- Where: a humanoid's upper arm, at the joint that twists it. A flat polyurethane spring drives this part, and this part turns the elbow. All heights are from the spring's rim face.
- Spring: 55 across, six pilot holes for 2.2 mm tapping screws on a 51 mm circle, and a 14 mm boss, 3.8 high, that needs a pivot.
- Stop crown on the same face: 2 high, 30 across, four dogs 18 degrees wide out to 42 mm. To be stopped at 25 degrees each way.
- Bearing: 30 x 37 x 4, from 3.5 to 7.5 mm, in a fixed housing. The housing's underside is at 3.5 out to 44 mm across, and at 5.3 beyond.
- Elbow side: a washer at 7.5, which is to clamp the bearing's inner ring, held by eight M2.5 screws on a 22 mm circle.
- Loads: 8.4 N m of twist, and as much tilting.
- Yearly need: 2.

The bearing keeps forearm and bow from tilting the soft spring, so its seat must run true to the flange. Seat, flange and bore are therefore turned in one chucking from 6061 bar. Pockets and rim holes are milled afterwards.

The seat is 29.98, so the thin inner ring slides on without being stretched. Below it a 32 mm shoulder carries the ring at 3.5 mm. The seat is 3.8 mm long, so the boss ends at 7.3. Rings come up to 0.12 narrower than 4, and on a 4 mm seat the washer would land on the boss and could leave the ring loose by that much. Now even the narrowest ring stands 0.08 proud and is clamped, so the seat's length is held to 0.05. The flange is 3 thick, which leaves 0.5 mm to the fixed housing. The 1.8 mm rim screw heads end at 4.8, also clear.

Four pockets, 2.2 deep, take the dogs and end the twist at 25 degrees with flat, radial faces. The link's threads run up through the seat, where 5.1 mm of metal is left. A 14.2 bore turns on the spring's boss.

The weak place is the pockets' floor outside the shoulder, only 0.8 thick. Full-thickness lands between the pockets carry the torque there.

The part in build123d (millimetres):

```python
"""Twist cover. Its boss is the seat of the 6706 bearing."""

import math
from build123d import *

M25 = 2.5
CLEAR25 = 2.7
LEAD_IN = 0.4
HORN_PCD = 22
HORN_HOLES = 8
SPRING_D = 55
RIM_PCD = 51
RIM_HOLES = 6
RIM_CLEAR = 2.4
COVER_T = 3
COVER_BORE = 14.2
CROWN_D = 30
CROWN_T = 2
DOGS, DOG_TIP_D, DOG_HALF, DOG_R, DOG_PLAY = 4, 42, 9, 1.6, 0.3  # a dog's half width is in degrees
DOG_POCKET_DEPTH = CROWN_T + 0.2
TWIST_STOP = 25
BEARING_D = 30
TWIST_BEARING = {"od": 37, "width": 4, "ball": 1.6, "balls": 30}  # 6706
TWIST_SEAT_D = BEARING_D - 0.02
TWIST_SHOULDER_D = 32
TWIST_SHOULDER_H = 3.5
RING_PROUD = 0.2  # rings come up to 0.12 narrower than 4, and the washer must land on them, not on the boss
TWIST_COVER_H = TWIST_SHOULDER_H + TWIST_BEARING["width"] - RING_PROUD


def circle_points(d, count, start=0):
    return [(d / 2 * math.cos(a), d / 2 * math.sin(a)) for a in (math.radians(start + 360 * k / count) for k in range(count))]


HORN_POINTS = circle_points(HORN_PCD, HORN_HOLES)
RIM_POINTS = circle_points(RIM_PCD, RIM_HOLES)
LOW = (Align.CENTER, Align.CENTER, Align.MIN)


def disc(d, low, high, mode=Mode.ADD):
    with Locations((0, 0, low)):
        Cylinder(d / 2, high - low, align=LOW, mode=mode)


def holes(points, d, at=Location(), depth=None):
    with Locations(*[at * Pos(x, y) for x, y in points]):
        Hole(d / 2, depth)


def horn_holes(centre, at=Location(), depth=None, d=CLEAR25):
    """The Robotis horn pattern: eight M2.5 on a circle of 22, round a centre hole."""
    holes(HORN_POINTS, d, at, depth)
    holes([(0, 0)], centre, at, depth)


def dog_outline(half=DOG_HALF, play=0):
    """A disc with four dogs. Their flanks point at the axis, so that dog and pocket meet flat."""
    with BuildSketch() as outline:
        with PolarLocations(0, DOGS, 180 / DOGS):
            Polygon((0, 0), *[tuple(Vector(DOG_TIP_D, 0).rotate(Axis.Z, angle))[:2] for angle in (-half, half)], align=None)
        Circle(DOG_TIP_D / 2 + play, mode=Mode.INTERSECT)
        Circle(CROWN_D / 2 + play)
        fillet([corner for corner in outline.vertices() if abs(corner.Y) > DOG_R], DOG_R)
    return outline.sketch


def dog_pockets():
    return dog_outline(DOG_HALF + TWIST_STOP, DOG_PLAY)


def cover_flange():
    """The flange, with the bore and all holes. The crown's dogs swing in the pockets underneath."""
    disc(SPRING_D, 0, COVER_T)
    horn_holes(COVER_BORE, d=M25)
    holes(RIM_POINTS, RIM_CLEAR)
    extrude(dog_pockets(), amount=DOG_POCKET_DEPTH, dir=(0, 0, 1), mode=Mode.SUBTRACT)


with BuildPart() as cover:
    disc(TWIST_SEAT_D, 0, TWIST_COVER_H)
    chamfer(cover.edges().sort_by(Axis.Z)[-1], LEAD_IN)
    disc(TWIST_SHOULDER_D, 0, TWIST_SHOULDER_H)
    cover_flange()

result = cover.part
```
